- Holds a disposable plastic stopcock against a seat, and with it the tip of a dispensing valve.
- Datum: where the stopcock's vertical tube axis crosses its front-to-back barrel axis.
- Stopcock: tube 5.9 diameter; barrel 7.6 diameter, reaching 6 forward, its plug 6.5. A 9.5 mm collar begins 8.6 below; lugs begin 13.5 above.
- The seat's front face lies in the plane of both axes, 37 wide and 17 high. It has clearance holes for M3 at 14.8 to each side; the threads start 12 behind the plane and are 6 deep.
- Two 2.5 mm dowels stand 4 forward, 13 to each side, the left one 5.2 below and the right one 5.2 above.
- Loads: 95 N down on the stopcock, 0.15 N·m about the barrel.
- The plug must turn freely however hard the screws are tightened.
- Operators change the stopcock from the front. 600 a year.

The danger is squeezing the plastic until the plug binds. The cover therefore stops metal to metal. Its back face stands 0.05 mm off the seat, and the screws draw that gap shut. The tube is pinched by no more than this, whatever the torque.

The barrel lies in a 7.7 mm bore with 0.05 mm a side. It stays free to seal by its own fit, yet rests on the bore under the 95 N. The 5.9 mm groove along the tube takes the turning torque.

It is milled from 6061 block, 37 × 17 mm to match the seat, which fits between the stopcock's collar and lugs. It is 8.5 mm deep, so the plug's end stays 2 mm below the front. Screw heads are sunk to 3 mm from the split, which lets 20 mm screws reach 5 mm into the threads. Dowel holes of 2.6 mm locate the cover but let it slide off by hand.

The model, in CadQuery:

```python
"""Stopcock cover."""

import cadquery as cq

GUIDE_PLAY = 0.1  # drilled holes that slide on a pair of stock dowels
LEAD_IN = 0.3  # chamfer on pilots and seats
CLEAR = {2: 2.4, 2.5: 2.9, 3: 3.4, 4: 4.5}
SIDE = 18.5  # half the width of cover and seat
BRACKET_FRONT = 12
HOLDER_H, COVER_T, COVER_CHAMFER, HOLDER_EDGE, HOLDER_BOLT_X, HOLDER_BOLT_Y, HOLDER_SINK_D = 17, 8.5, 3, 0.7, 14.8, -3, 5.8
HOLDER_PINS, HOLDER_PIN_D, HOLDER_PIN_L = [(-13, -5.2), (13, 5.2)], 2.5, 20
HOLDER_PIN_END = (HOLDER_PIN_L - BRACKET_FRONT) / 2
COCK_D = 7.7
COCK_TUBE = 5.9
COVER_GAP = 0.05  # the screws draw it shut: the stopcock's tubes are pinched by no more than this, and its barrel stays free

bolts = [(s * HOLDER_BOLT_X, 0) for s in (-1, 1)]
block = cq.Workplane("XY", origin=(0, -COVER_T, 0)).box(
    2 * SIDE, COVER_T - COVER_GAP, HOLDER_H, centered=(True, False, True)
)
plan = block.edges("|Y").chamfer(HOLDER_EDGE)
top = block.edges("|Z and <Y").chamfer(COVER_CHAMFER)
end = block.edges("|X and <Y").chamfer(HOLDER_EDGE)

cover = (
    plan.intersect(top)
    .intersect(end)
    .copyWorkplane(cq.Workplane("XY"))
    .circle(COCK_TUBE / 2)
    .cutThruAll()
    .copyWorkplane(cq.Workplane("XZ"))
    .circle(COCK_D / 2)
    .cutThruAll()
    .copyWorkplane(cq.Workplane("XZ"))
    .pushPoints(bolts)
    .circle(CLEAR[3] / 2)
    .cutThruAll()
    .copyWorkplane(cq.Workplane("XZ", origin=(0, HOLDER_BOLT_Y, 0)))
    .pushPoints(bolts)
    .circle(HOLDER_SINK_D / 2)
    .cutBlind(COVER_T + HOLDER_BOLT_Y)
    .copyWorkplane(cq.Workplane("XZ", origin=(0, -COVER_GAP, 0)))
    .pushPoints(HOLDER_PINS)
    .circle((HOLDER_PIN_D + GUIDE_PLAY) / 2)
    .cutBlind(HOLDER_PIN_END + 0.5)
)
cover = cover.faces(">Y").edges(cq.selectors.RadiusNthSelector(0)).chamfer(LEAD_IN)

result = cover
```
